This plate is the face of a slewing frame and carries two lifting booms that swing on upright pins.

Datum: the frame's centreline x = 0, z up from the ground.

- Booms: pins at x = ±700, 240 mm ahead of the plate. Each boom brings up to 200 kNm, as a push and a pull of 274 kN 720 mm apart.
- Their lugs, 40 mm thick, are welded across the front from x = ±865 to the middle. Lower faces at z 1,572.5, 1,727.5, 2,292.5 and 2,447.5.
- Behind it: a 40 mm floor with its underside at z 1,020, and two webs at x ±750 to ±780, up to z 2,450.
- Swing cylinders and their levers pass through at x ±345 to ±555, z 1,850 to 2,010.
- Hoses pass at x ±190, z 1,285 to 1,412.
- Six a year.

Each boom's pin stands only 65 mm from the middle of a web, so most of the push and pull goes straight through the plate into that web. What remains is bending between the webs, worst with a boom swung to the side. The lugs help here: meeting in the middle, they act as four ribs across the plate. With them, 40 mm of S355 comes to an estimated 100 to 130 MPa, still to be tested.

The plate is 1,760 mm wide and runs from z 1,020 to 2,500. That covers the floor's edge and leaves 15 mm beside the lugs (only 4 mm at the plate's rounded upper corners) and 12.5 mm above them for welds.

Two windows of 320 × 240 mm let cylinders and levers through, in the free height between the second and third lugs. One of 420 × 200 mm passes the hoses, below all lugs. All have round corners, so that no crack starts there. It is cut in one piece, with no machining.

The model, in CadQuery:

```python
"""Front plate."""

import cadquery as cq

SEAT_Z = 870
SEAT_T = 40
RING_H = 100
GROUT = 5
FLOOR_Z = SEAT_Z + SEAT_T + RING_H + 2 * GROUT
FRONT_T = 40
FRONT_TOP = 2500
BOOM_ROOT = (700, 2150, 2380)
SWING_Z = -450
SWING_FOOT = (415, 1000)
BOTH = (-1, 1)


def windows(size, r, *spots):
    return cq.Workplane("XY").pushPoints(spots).rect(*size).extrude(FRONT_T).edges("|Z").fillet(r)


def make_front_plate():
    """Carries both catcher booms; their swing cylinders and hoses pass through it.
    Drawn lying flat: y is the height above the ground, and z runs from the front face to the back."""
    return (
        cq.Workplane("XY", origin=(0, FLOOR_Z, 0))
        .box(2 * 880, FRONT_TOP - FLOOR_Z, FRONT_T, centered=(True, False, False))
        .edges("|Z and >Y")
        .fillet(40)
        .cut(windows((320, 240), 40, *[(side * SWING_FOOT[0], BOOM_ROOT[2] + SWING_Z) for side in BOTH]))
        .cut(windows((420, 200), 80, (0, 1350)))
    )


result = make_front_plate()
```
